A fitter connecting a regulator looks down on six identical-looking mains studs and has to tell them apart. Each needs a small marker on the black anodised aluminium deck beside it, six in a product and 6,000 a year.

Three studs stand on posts near the deck's edge. From a post's axis, the post reaches 10.5 to the right and 12.1 towards the edge, and the deck ends at 16.8. The other three stand on hexagons that reach 7.5 forwards; a milled step in the deck lies 9 in front of their axis, and the marker must not bridge it. The deck can run at 90 °C for years. One size should serve all six places, with room for two characters that can be read at arm's length.

At 90 °C a vinyl label would soften and shrink, so I choose polyester film, 0.2 thick, with an adhesive back. White stands out on the black deck.

The size is 12 x 8. By the posts, it fits to the right of the post and in front of its middle, with its long side along the deck's edge. By the hexagons it lies wholly in front of the milled step, flat on the deck. Two characters about 5 mm high fit inside it with a margin.

The corners are rounded at 2, because a square corner is where a label starts to lift. A steel-rule die cuts this outline in one stroke, and one die serves all six places; only the print differs.

The part in FreeCAD (millimetres):

```python
"""Terminal label."""

import FreeCAD as App
import Part
from FreeCAD import Vector

FILM, LABEL_R = 0.2, 2
TERMINAL_LABEL = (12, 8)
size = TERMINAL_LABEL

film = Part.makeBox(size[0], size[1], FILM, Vector(-size[0] / 2, -size[1] / 2, 0))
corners = [e for e in film.Edges if abs(e.CenterOfMass.z - FILM / 2) < 1e-6]
film = film.makeFillet(LABEL_R, corners)

result = film
Part.show(result)
```
